- Middle body of a three-pole 125 A, 690 V door switch: contacts behind, mechanism in front. 20,000 a year.
- Datum: shaft axis and joint with the base (z = 0, forward positive).
- Base: 2.4 mm phase walls at x = ±15 rise to z = 14. Arc chutes end at z = 11.8. Two lugs take M5 screws with 10 mm heads, at x = 15, y = 50 and at x = -15, y = -50.
- Cover: closes z = 52. Its 8 mm posts meet four 3.5 mm screws at x = ±15, y = ±24. Its four 9.4 mm door bosses, on a 68 mm square, reach back to z = 39.
- Rotor: needs a bearing for its 28 mm bore, up to z = 35.
- Carrier: 8 mm thick, 84.4 mm wide, slides 6.5 mm along z across the axis. Add-on modules reach both its ends.
- Two followers, 24 mm wide and 12.4 mm deep, slide along x at z = 45.7. Their springs push 216 N outward at x = ±42.
- Six steel cages, 19.8 mm wide at 30 mm pitch, from y = ±37.8 outward, z = -11.5 to 25.5. Their 12 mm screws stand at y = ±47.3. Each takes 22.6 Nm; 10 mm creepage between the cages.
- Two shrouds clip on at x = ±15, above and below.

One moulding has to insulate three poles and also guide the mechanism. Glass-filled, flame-retardant PA6 does both, and injection moulding forms the guides in the same shot.

- **Deck.** A 3.5 mm wall at z = 12 to 15.5 parts contacts from mechanism. Grooves 2 mm deep take the base's phase walls, so no straight gap is left over their tops outside the carrier's slot. That slot, about 8.5 mm wide, runs through the deck across all three poles. The base's guides end in it at z = 14, and the carrier's crossbar stays 0.5 mm in front of them at on and 7 mm at off. So the poles are joined over the guides, through the running play beside the carrier; that arc gas causes no flashover there is still to be tested.
- **Rotor post.** It is 28 mm across at its foot and split by a slot 8.5 to 8.9 mm wide, because the carrier crosses the axis inside the rotor.
- **Follower guides.** They end at the side walls, which are about 2.5 mm thick under the outer part of each spring. The carrier's slot thins them to 1.65 mm over the middle 9.1 mm, which reaches under the springs' inner parts.
- **Cage pockets.** They narrow to 19.95 mm at their floors, so two cages stay there at least 30 - 19.95 = 10.05 mm apart. Their flanks help to hold the cages against the screw torque, which is still to be tested. Slots up to 2.6 mm wide between them take the shrouds' fins and lengthen the creepage path.
- **Side windows.** Openings of 8.6 x 20.5 mm expose the carrier's ends.
- **Ends.** T-shaped hooks hold the shrouds.

CAD program (build123d, mm):

```python
"""Housing."""

from math import radians, tan
from build123d import *

DRAFT, WALL, RIB, PLAY = 0.6, 2.5, 1.5, 0.25
SLOPE = tan(radians(DRAFT))
SHUT_OFF = 3  # lean of the edges along which a mould's halves shut on each other
CORNER_R = 1.2
GUIDE_R = 0.6
WIDTH = 90
HEIGHT = 75
HOUSING_DEPTH = 52
END = HEIGHT / 2
PITCH = 30
POLES, BETWEEN = (-PITCH, 0, PITCH), (-PITCH / 2, PITCH / 2)
WINDOW_W, WINDOW_DEPTH = 8.6, 20.5
LUG_Y = 50
LUG_HEAD = 10
HOOK_W, HOOK_NECK, HOOK_UNDER, HOOK_H, HOOK_GRIP = 6.2, 3, 1.9, 4.6, 0.7
DECK, DECK_TOP, GROOVE = 12, 15.5, 2  # wall between contacts and mechanism
PHASE_WALL, BLOCK_W, BLOCK_L, LINER, LAP_T, LAP_H = 2.4, 14.4, 18.6, 40.9, 1.3, 6
POCKET_H = 9
POCKET_FRONT = 28.6
POCKET_SPAN = 86
FIN_ROOT = 1.5
TIES = [(x, y) for x in BETWEEN for y in (-24, 24)]  # housing screws
TIE_HOLE = 4.4
TIE_BOSS = 7.8
BAR_W = 15
BAR_T = 3
BAR_Z = -6
BAR_TOP = BAR_Z + BAR_T
GAP, WEAR = 5, 1.5
STROKE = GAP + WEAR
TERMINAL_Y = 47.3
SCREW_D = 12
CAGE_W = 19.8
CAGE_FLOOR = 5.5
CAGE_ROOF = 12
CAGE_EDGE_R = 1
OPENING_H = 14.5
PLATE_T = 2
CAGE_Z, SCREW_Z = BAR_Z - CAGE_FLOOR, BAR_TOP + OPENING_H + PLATE_T
CAGE_H = SCREW_Z + CAGE_ROOF - CAGE_Z
SHROUD_FRONT = 32.5
SHROUD_WALL = 1.5
CARRIER_T = 8
CROSSBAR_Z = 21
CROSSBAR_H = 6.5
CARRIER_TOP = CROSSBAR_Z + CROSSBAR_H
GUIDE_W = CARRIER_T + 0.4
FORK_IN = 39.8
NOSE_H = 0.5
CAM_IN = 14
CAM_OUT = 20
ROTOR_Z = CARRIER_TOP + NOSE_H
ROTOR_H = 11.2
ROTOR_PLATE = 4
FOLLOWER_W = 24
FOLLOWER_H = 12.4
FOLLOWER_X = 17
FOLLOWER_Z = HOUSING_DEPTH - 0.15 - FOLLOWER_H / 2
LEDGE, DETENT_WALL = FOLLOWER_Z - FOLLOWER_H / 2 - 0.1, 42
BACKING, BACKING_END = FOLLOWER_W / 2 + 3.3, 39.5  # the cover's ribs behind the followers' guides
FIXING = 68
DOOR_BOSS_D = 9.4
DOOR_BOSS_H = 13
CUT = Mode.SUBTRACT


def level(z):
    return Plane.XY.offset(z)


def pad(amount, both=False):
    """Extrudes the last sketch with draft."""
    return extrude(amount=amount, both=both, taper=DRAFT)


def pocket(amount):
    """Cuts with the last sketch; the pocket narrows toward its floor."""
    return extrude(amount=amount, taper=DRAFT, mode=CUT)


def edges_at(piece, z):
    return piece.edges().filter_by_position(Axis.Z, z - 0.01, z + 0.01)


def round_floor(piece, z, radius=CORNER_R):
    """Rounds the edges of the floors at this level, and the corners that rise from them."""
    fillet(piece.edges().filter_by(lambda edge: any(abs(end.Z - z) < 0.01 for end in edge.vertices())), radius)


def span(x0, x1, y0, y1, radius=0, mode=Mode.ADD):
    """A rectangle between its edges."""
    with Locations(((x0 + x1) / 2, (y0 + y1) / 2)):
        if radius:
            RectangleRounded(x1 - x0, y1 - y0, radius, mode=mode)
        else:
            Rectangle(x1 - x0, y1 - y0, mode=mode)


def along_x(x0, x1, width, radius=0, mode=Mode.ADD):
    span(x0, x1, -width / 2, width / 2, radius, mode)


def along_y(y0, y1, width, radius=0, mode=Mode.ADD):
    span(-width / 2, width / 2, y0, y1, radius, mode)


def opposed(*xs):
    """Places along x, and the same after a half turn about the shaft."""
    return Locations(*[Rot(0, 0, turn) * Pos(x, 0) for turn in (0, 180) for x in xs or (0,)])


def pocket_walls():
    """Blocks on both ends of the body; they lap inside the shrouds, for over 10 of creepage to the outside."""
    with opposed():
        along_y(END - 1, END + POCKET_H + 0.5, POCKET_SPAN, 0.5)


def past_pockets(depth):
    """The room past the open ends of the cage pockets, which lean away from the joint."""
    with BuildPart() as room:
        with BuildSketch():
            with opposed():
                along_y(END + POCKET_H, LUG_Y, WIDTH)
        extrude(amount=depth, taper=-SHUT_OFF)
        with BuildSketch():  # lets the lug's screw past
            with opposed(PITCH / 2), Locations((0, LUG_Y)):
                Circle(LUG_HEAD / 2)
        extrude(amount=depth, taper=-SHUT_OFF)
    return room.part


def cage_pockets(floor):
    """The cages' room, from a floor to the joint."""
    with BuildPart() as pockets:
        with BuildSketch(level(floor)):
            with opposed(*POLES):
                along_y(END + PLAY, END + POCKET_H + 1, CAGE_W + 0.15)
        extrude(amount=-floor, taper=-DRAFT)
        fillet(edges_at(pockets, floor).group_by(SortBy.LENGTH)[0], CAGE_EDGE_R)
    return pockets.part


def fin_slots(mode=Mode.ADD):
    """Slots between the cage pockets, which take the shrouds' fins and lengthen the creepage path."""
    with opposed(*BETWEEN):
        along_y(END + FIN_ROOT, END + POCKET_H + 1, SHROUD_WALL + 1.1, mode=mode)


def partitions(play=0, mode=Mode.ADD):
    """Phase walls with screw tubes and plunger guides, and the walls behind the side windows; all reach into the deck."""
    with GridLocations(PITCH, 0, 2, 1):
        Rectangle(PHASE_WALL + 2 * play, HEIGHT + 2 * play, mode=mode)
        Rectangle(BLOCK_W + 2 * play, BLOCK_L + 2 * play, mode=mode)
    with Locations(*TIES):
        Circle(TIE_BOSS / 2 + play, mode=mode)
    with opposed():
        along_x(FORK_IN - 2 - play, FORK_IN - 0.4 + play, BLOCK_L + 2 * play, mode=mode)
        with GridLocations(0, WINDOW_W + RIB, 1, 2):
            along_x(FORK_IN - 1, WIDTH / 2 - WALL - 0.2 + play, RIB + 2 * play, mode=mode)


def laps(play=0, mode=Mode.ADD):
    """Tongues that cross the joint along the side walls and the outer cage pockets."""
    with opposed((LINER + WIDTH / 2 - WALL - 0.2) / 2), GridLocations(0, END - WALL + WINDOW_W / 2, 1, 2):
        Rectangle(WIDTH / 2 - WALL - 0.2 - LINER + 2 * play, END - WALL - WINDOW_W / 2 - 0.4 + 2 * play, mode=mode)
    with opposed(*[side * (PITCH + CAGE_W / 2 + 0.9) for side in (-1, 1)]):
        along_y(END - WALL - 1 - play, END + POCKET_H - 0.5 + 5 * play, LAP_T + 2 * play, mode=mode)


def windows(end=WIDTH / 2 + 1):
    """Guides of the carrier's forks, which open as the side windows."""
    with opposed():
        along_x(FORK_IN - 0.4, end, WINDOW_W)


front_room, well = HOUSING_DEPTH - DECK_TOP, ROTOR_Z - STROKE - 0.5
with BuildPart() as housing:
    with BuildSketch():
        RectangleRounded(WIDTH, HEIGHT, 0.8)
    pad(HOUSING_DEPTH)
    with BuildSketch():
        Rectangle(WIDTH - 2 * WALL, HEIGHT - 2 * WALL)
    pocket(DECK)
    round_floor(housing, DECK)
    with BuildSketch(level(DECK_TOP)):
        Rectangle(WIDTH - 2 * WALL, HEIGHT - 2 * WALL)
    extrude(amount=front_room, taper=-DRAFT, mode=CUT)
    with BuildSketch(level(DECK_TOP)):  # seats of the detent springs
        with opposed():
            along_x(DETENT_WALL - (FOLLOWER_Z - 5 - DECK_TOP) * SLOPE, WIDTH / 2 - 1.2, FOLLOWER_W + 2)
    pad(front_room)
    # Guides of the followers, tied by a ring
    with BuildSketch(level(DECK_TOP)):
        with opposed():
            along_x(FOLLOWER_X, WIDTH / 2 - 1.2, FOLLOWER_W + 7)
        Rectangle(WIDTH, FOLLOWER_W + 0.1 - 2 * (LEDGE - DECK_TOP) * SLOPE, mode=CUT)
    pad(front_room)
    with BuildSketch(level(DECK_TOP)):
        Circle(CAM_OUT + 3.8)
    pad(LEDGE - DECK_TOP)
    with BuildSketch(level(DECK_TOP)):
        Rectangle(WIDTH - 2.4, GUIDE_W + 2 * WALL)
    pad(LEDGE - DECK_TOP)
    round_floor(housing, DECK_TOP)
    with BuildSketch(level(well)):
        Circle(CAM_OUT + 0.4)
    extrude(amount=front_room, taper=-DRAFT, mode=CUT)
    with BuildSketch(level(well)):
        Circle(CAM_OUT)
        Circle(CAM_IN + 0.1, mode=CUT)
        Circle(CAM_IN - WALL - 0.1)
        Rectangle(WIDTH, GUIDE_W + 2 * WALL - 0.2, mode=CUT)
    pocket(DECK_TOP - well)
    round_floor(housing, DECK_TOP)
    # The rotor turns on a split post, and the carrier slides between its halves
    with BuildSketch(level(DECK_TOP)):
        Circle(CAM_IN)
        Circle(CAM_IN - WALL, mode=CUT)
    pad(ROTOR_Z + ROTOR_H - ROTOR_PLATE - 0.2 - DECK_TOP)
    with BuildSketch(level(DECK - GROOVE)):
        RectangleRounded(WIDTH - 2 * WALL, GUIDE_W, GUIDE_R)
    extrude(amount=HOUSING_DEPTH, taper=-DRAFT, mode=CUT)
    # The guides' backs are cut away for the roots of the cover's ribs, and the walls for its door bosses
    with BuildSketch(level(HOUSING_DEPTH)):
        with opposed():
            along_y(BACKING - CORNER_R - PLAY, BACKING + WALL, 2 * (BACKING_END + CORNER_R + PLAY))
    pocket(-CORNER_R)
    with BuildSketch(level(HOUSING_DEPTH)):
        with GridLocations(FIXING, FIXING, 2, 2):
            Circle(DOOR_BOSS_D / 2 + 0.15)
    pocket(-DOOR_BOSS_H - PLAY)
    with BuildSketch():
        windows()
        with Locations(*TIES):
            Circle(TIE_HOLE / 2)
    pocket(WINDOW_DEPTH)
    # Cage pockets, and tabs that shut the notches over the bars
    with BuildSketch():
        pocket_walls()
        with opposed(*POLES), Locations((0, TERMINAL_Y)):
            Circle(SCREW_D / 2 + PLAY, mode=CUT)
    pad(POCKET_FRONT)
    fillet(edges_at(housing, POCKET_FRONT).group_by(SortBy.LENGTH)[-1], CORNER_R)
    add(past_pockets(POCKET_FRONT), mode=CUT)
    add(cage_pockets(CAGE_Z + CAGE_H + 0.3), mode=CUT)
    with BuildSketch():
        fin_slots()
    pocket(POCKET_FRONT - 2)
    with BuildSketch():
        with opposed(*POLES):
            along_y(END - WALL, END - 0.3, BAR_W - 0.1)
    pad(BAR_TOP + 0.2)
    # Grooves for the base's partitions and laps
    for outline, depth in ((partitions, DECK + GROOVE), (laps, LAP_H + 0.3)):
        with BuildSketch():
            outline(0.2)
        pocket(depth)
    # Hooks for the shrouds
    hook_end = SHROUD_FRONT - SHROUD_WALL + HOOK_GRIP
    for y0, y1, width in ((-1, HOOK_UNDER + 0.5, HOOK_NECK), (HOOK_UNDER - 0.1, HOOK_H, HOOK_W)):
        with BuildSketch(level(POCKET_FRONT)):
            with opposed(*BETWEEN):
                along_y(END + y0, END + y1, width)
        pad(hook_end - POCKET_FRONT)
    hook_edges = housing.edges().filter_by(Axis.X).filter_by_position(Axis.Z, hook_end - 0.1, hook_end + 0.1)
    chamfer(hook_edges.group_by(lambda edge: abs(edge.center().Y))[-1], 1.3)

result = housing.part
```
